A rigger in gloves tightens a truss clamp with this part, overhead and without tools.

- It runs on an M12 x 1.75 steel bolt and pushes a loose steel washer, 24 mm outside and 13 mm bore, 2.5 mm thick.
- Datum: the face that meets the washer. The bolt's end lies 40 mm outward of it with the clamp open and 71 mm with it shut, so the bolt must be able to pass right through.
- At least 18 mm of thread stays engaged.
- Hand torque is up to 5 N m, which gives 2.1 kN of thrust on the washer.
- Gloved fingers need room between the washer and whatever they turn.
- It gets knocked in transport and is sometimes rained on.
- Quantity: 30,000 a year.

Two wings, 77 mm across, let thumb and finger push about 60 mm apart: 5 N m then takes 83 N from each. The wings are set off to opposite sides of the axis, which leaves a hollow for each when they loosen the knob; to tighten it, they push on the wings' other, straight flanks. A 23 mm boss holds them away from the washer and makes room for gloves.

30,000 a year pays for a die, so the knob is die cast in A380 along its axis. The outside has 1° of draft. The wings would be thick lumps if solid, so they are cored from the outer face, with 3 mm walls and a 3 mm floor.

The bore is cored too, then drilled and tapped. The first 14 mm are a plain lead, 13 mm wide or more except in its last 2 mm, so only the outer 26 mm need a thread. With the clamp open, nearly all of that is still on the bolt. The boss is 19 mm across at its inner end, which leaves a wall of about 2.6 mm round the lead. Its edge is rounded, so a ring about 1.4 mm wide bears on the washer, at 31 MPa under 2.1 kN.

CAD program (CadQuery, mm):

```python
"""Knob."""

from math import radians, tan
import cadquery as cq

M12 = 12
KNOB_L, KNOB_PARTING, BOSS_L, BOSS_D = 40, 38.5, 23, 19
KNOB_DRAFT, KNOB_EDGE_R = 1, 1.2
KNOB_WALL, POCKET_DRAFT, POCKET_R = 3, 2.5, 0.8  # wings cored from the outer face
CORE_D, CORE_DRAFT = 9.7, 1.5  # cored tapping hole
LEAD_D, LEAD_L = 13, 14  # plain lead that passes over the bolt's shank
WING = [(-37.5, 0, 3), (-37.5, -12, 3), (9, -14, 13), (15, -1, 6)]  # one of two, set off to opposite sides of the hub
POCKET = [(-34.5, -3, 2), (-34.5, -9, 2), (-3, -10.5, 2), (-11, -2, 2)]


def rounded(corners):
    """A sketch through the corners, each with its radius."""
    sketch = cq.Sketch().polygon([corner[:2] for corner in corners + corners[:1]])
    for x, y, radius in corners:
        sketch = sketch.reset().vertices(cq.selectors.NearestToPointSelector((x, y, 0))).fillet(radius)
    return sketch.reset()


def make_knob_casting():
    wings = rounded(WING + [(-x, -y, radius) for x, y, radius in WING])
    parting = cq.Workplane("XY", origin=(0, 0, KNOB_PARTING))
    knob = (
        parting.placeSketch(wings).extrude(KNOB_L - KNOB_PARTING, taper=KNOB_DRAFT)
        .union(parting.placeSketch(wings).extrude(BOSS_L - KNOB_PARTING, taper=KNOB_DRAFT))
        .faces("<Z or >Z").edges().fillet(KNOB_EDGE_R)
    )
    boss = cq.Workplane("XY").circle(BOSS_D / 2).extrude(BOSS_L, taper=-KNOB_DRAFT)
    knob = knob.union(boss).edges().filter(lambda edge: edge.IsClosed()).fillet(KNOB_EDGE_R)

    floor = BOSS_L + KNOB_WALL
    pocket = (
        cq.Workplane("XY", origin=(0, 0, KNOB_L))
        .placeSketch(rounded(POCKET))
        .extrude(floor - KNOB_L, taper=POCKET_DRAFT)
        .faces("<Z").edges().fillet(POCKET_R)
    )
    knob = knob.cut(pocket).cut(pocket.rotate((0, 0, 0), (0, 0, 1), 180))

    # cored lead and tapping hole
    lean = tan(radians(CORE_DRAFT))
    core = (
        cq.Workplane("XZ")
        .polyline([(0, 0), (LEAD_D / 2 + LEAD_L * lean, 0), (LEAD_D / 2, LEAD_L - 2),
                   (CORE_D / 2 - (KNOB_L - LEAD_L) * lean, LEAD_L), (CORE_D / 2, KNOB_L), (0, KNOB_L)])
        .close()
        .revolve(360, (0, 0, 0), (0, 1, 0))
    )
    return knob.cut(core)


result = (
    make_knob_casting()
    .faces(">Z").workplane(origin=(0, 0, KNOB_L))
    .cskHole(M12, LEAD_D, 90)
)
```
